Two of these cradle a battery cylinder in the bow of a flooded underwater vehicle, and pass the push of a deck support up into the frame.

Positions are from the hull's axis, across and up.

- Cylinder: aluminium, 400 mm diameter, axis at −50, 155 kg on two cradles. Its coating must not be scratched.
- Hold-down strap: M10 screws at ±224, which draw its feet down from −68.5 toward their seats at −70.
- Rails: web faces at ±294 with 11 mm holes at ±22; undersides at −50, reaching out to ±334.
- Floor: flat, at −345, 460 wide inside with 19 mm corner radii. It pushes up with 9.5 kN.
- Bolted to the faces, M10: a sonar bracket at ±60, −305; two bars at ±204, −308 and −332.
- Cables at ±262: 8 mm at heights 102 and 82, and room for one of 17 mm at 62.
- Skin: 339 mm inside radius above the floor.
- Sea water. 12 a year.

HDPE does not corrode, and it cannot scratch or form a cell with the aluminium cylinder. It is milled from 40 mm plate as one outline.

A foot 438 wide stands on the floor. Two shoulders reach under the rails, so the deck load goes up by contact and not through screws. Each shoulder bears on about 29.5 × 40 mm: 4,750 / 1,180 = 4 MPa, which HDPE can hold.

Threads cut in HDPE would strip. Cross holes of 16 mm take barrel nuts, 17 mm behind the rail faces and the strap's seats. Small round reliefs in the inner corners give the cutter room.

The ears rise to 115 beside the cylinder, and three open slots of 13, 13 and 19 mm make them a comb for the cables. The bracket and bars bolt straight through the plate.

CAD program (build123d, mm):

```python
"""Fore saddle. From the hull's axis, x is across and y is up, so heights named Z lie along y; the plate's thickness is along z."""

import math
from typing import NamedTuple
from build123d import *

HULL_R = 350
SKIN = 11  # as stiff as 6 of glass-epoxy
SKIN_GAP = 0.15
BLISTER_Z = -356
RAIL_Y = 294
RAIL_H = 100
RAIL_BOLT_Z = 22
BEARER_Y = 204
BEARER_H = 50
BEARER_BOLT = 12
BARREL_D, BARREL_DEPTH = 16, 17  # barrel nuts carry the threads
BATTERY_D = 400
BATTERY_Z = -50
PORT_D = 15.875
POWER_D = 25.4
PORT_PITCH = {PORT_D: 1.411, POWER_D: 1.814}
SADDLE_T = 40
SADDLE_R = 335
SADDLE_SHELF = -70
SADDLE_EAR = (248, 115)
SADDLE_FOOT_W = 438
STRAP_BOLT_Y = 224
LANE_Y, LANE_Z, COMB_W = (262, 238), (102, 82, 62), (13, 13, 19)  # cable ways along each rail
BRACKET_BOLT = (60, -305)
PITCH = {3: 0.5, 4: 0.7, 5: 0.8, 6: 1, 8: 1.25, 10: 1.5, 12: 1.75, 16: 2, 20: 2.5, **PORT_PITCH}
CLEAR = {3: 3.4, 4: 4.5, 5: 5.5, 6: 6.6, 8: 9, 10: 11, 12: 13.5, 16: 17.5}
SINK_D = 13.44  # ISO 10642 M6
UNDER = (Align.CENTER, Align.CENTER, Align.MAX)
SIDES = (1, -1)


def tan(angle):
    return math.tan(math.radians(angle))


def at(point, z=(0, 0, 1), x=None):
    return Location(Plane(point, x_dir=x or ((0, 1, 0) if abs(z[0]) > 0.9 else (1, 0, 0)), z_dir=z))


def up(z):
    return Pos(0, 0, z)


def lifted(places, z):
    return [place * up(z) for place in places]


def round_corners(sketch, points, radius):
    fillet([min(sketch.vertices(), key=lambda v: (Vector(v.X, v.Y) - Vector(p)).length) for p in points], radius)


class Holes(NamedTuple):
    """Like holes. Each place is a mouth, with z out of the piece; kind is drill, point (its cone drawn), tap, ream, sink, slot, port or flat."""

    places: list
    d: float
    depth: float
    kind: str = "drill"
    drilled: float = 0  # depth of the tap drill, where it isn't three pitches more
    length: float = 0  # by which a slot, which is countersunk, or a port is drawn out along x

    @property
    def core(self):
        return round((self.d - PITCH[self.d]) * 10 + 0.01) / 10

    @property
    def core_depth(self):
        return self.drilled or self.depth + 3 * PITCH[self.d]


def slot_cutter(holes):
    with BuildPart() as cutter:
        with BuildSketch():
            SlotCenterToCenter(holes.length, holes.d)
        extrude(amount=-holes.depth - 3)
        if holes.kind == "slot":
            for z, width in ((0, SINK_D + 2), ((holes.d - SINK_D) / 2 - 1, holes.d)):
                with BuildSketch(Plane.XY.offset(z)):
                    SlotCenterToCenter(holes.length, width)
            loft(ruled=True)
    return cutter.part


def cut_holes(*sets):
    for holes in sets:
        cutter = slot_cutter(holes) if holes.length else None
        with Locations(lifted(holes.places, 1)):
            if cutter:
                add(cutter, mode=Mode.SUBTRACT)
                continue
            Cylinder(holes.d / 2, holes.depth + 1, align=UNDER, mode=Mode.SUBTRACT)
            if holes.kind == "tap":
                Cylinder(holes.core / 2, holes.core_depth + 1, align=UNDER, mode=Mode.SUBTRACT)
            if holes.kind == "point":
                with Locations(up(-holes.depth - 1)):
                    Cone(0, holes.d / 2, holes.d / 2 / tan(59), align=UNDER, mode=Mode.SUBTRACT)
            if holes.kind == "sink":
                Cone(holes.d / 2 - 0.5, SINK_D / 2 + 1, (SINK_D - holes.d) / 2 + 1.5, align=UNDER, mode=Mode.SUBTRACT)


def barrel_holes(nuts, thickness):
    """Across a plate, for the barrel nuts at these places."""
    return Holes([Pos(place.position.X, place.position.Y, thickness / 2) for place in nuts], BARREL_D, thickness)


RAIL_SEATS = [at((side * RAIL_Y, z, 0), (side, 0, 0)) for side in SIDES for z in (RAIL_BOLT_Z, -RAIL_BOLT_Z)]


def plate(outline, thickness, *holes, both=False):
    with BuildPart() as piece:
        extrude(outline, thickness / 2 if both else thickness, dir=(0, 0, 1), both=both)
        cut_holes(*holes)
    return piece.part


BLISTER_FLOOR = BLISTER_Z + SKIN + SKIN_GAP


def battery_saddle_outline(foot=False):
    """The foot stands on the floor, and two shoulders pass the load of the deck support on to the rails."""
    ear_y, ear_top = SADDLE_EAR
    with BuildSketch() as saddle:
        Circle(SADDLE_R)
        if foot:
            with Locations((0, BLISTER_FLOOR)):
                RectangleRounded(SADDLE_FOOT_W, SADDLE_R, 10, align=(Align.CENTER, Align.MIN))
            round_corners(saddle, [(side * SADDLE_FOOT_W / 2, -math.sqrt(SADDLE_R**2 - SADDLE_FOOT_W**2 / 4)) for side in SIDES], 10)
        with BuildSketch(mode=Mode.INTERSECT):
            with Locations((0, ear_top)):
                Rectangle(2 * RAIL_Y, 2 * HULL_R, align=(Align.CENTER, Align.MAX))
            if foot:
                with Locations((0, -RAIL_H / 2)):
                    Rectangle(2 * HULL_R, HULL_R, align=(Align.CENTER, Align.MAX))
                with Locations([(side * (RAIL_Y + 2), 2 - RAIL_H / 2) for side in SIDES]):  # tool room
                    Circle(6, mode=Mode.SUBTRACT)
        with Locations((0, SADDLE_SHELF)):
            Rectangle(2 * ear_y, HULL_R, align=(Align.CENTER, Align.MIN), mode=Mode.SUBTRACT)
        with Locations((0, SADDLE_SHELF)):  # tool room in the corners beside the strap's feet
            with Locations([(side * (ear_y - 2), 2) for side in SIDES]):
                Circle(6, mode=Mode.SUBTRACT)
        with Locations((0, BATTERY_Z)):
            Circle(BATTERY_D / 2, mode=Mode.SUBTRACT)
        for z, width in zip(LANE_Z, COMB_W):  # a comb that holds the cables
            with Locations((0, z)):
                SlotCenterToCenter(2 * LANE_Y[0], width, mode=Mode.SUBTRACT)
    return saddle.sketch


STRAP_SEATS = [at((side * STRAP_BOLT_Y, SADDLE_SHELF, 0), (0, 1, 0)) for side in SIDES]
BATTERY_SADDLE_NUTS = lifted(RAIL_SEATS + STRAP_SEATS, -BARREL_DEPTH)
AFT_SADDLE_HOLES = [barrel_holes(BATTERY_SADDLE_NUTS, SADDLE_T), Holes(RAIL_SEATS + STRAP_SEATS, CLEAR[10], 32)]
BEARER_SEATS = [Pos(i * BEARER_Y, BLISTER_FLOOR + BEARER_H / 2 + j * BEARER_BOLT, SADDLE_T / 2) for i in SIDES for j in SIDES]
FORE_SADDLE_HOLES = [Holes([Pos(side * BRACKET_BOLT[0], BRACKET_BOLT[1], SADDLE_T / 2) for side in SIDES] + BEARER_SEATS, CLEAR[10], SADDLE_T), *AFT_SADDLE_HOLES]

result = plate(battery_saddle_outline(foot=True), SADDLE_T, *FORE_SADDLE_HOLES, both=True)
```
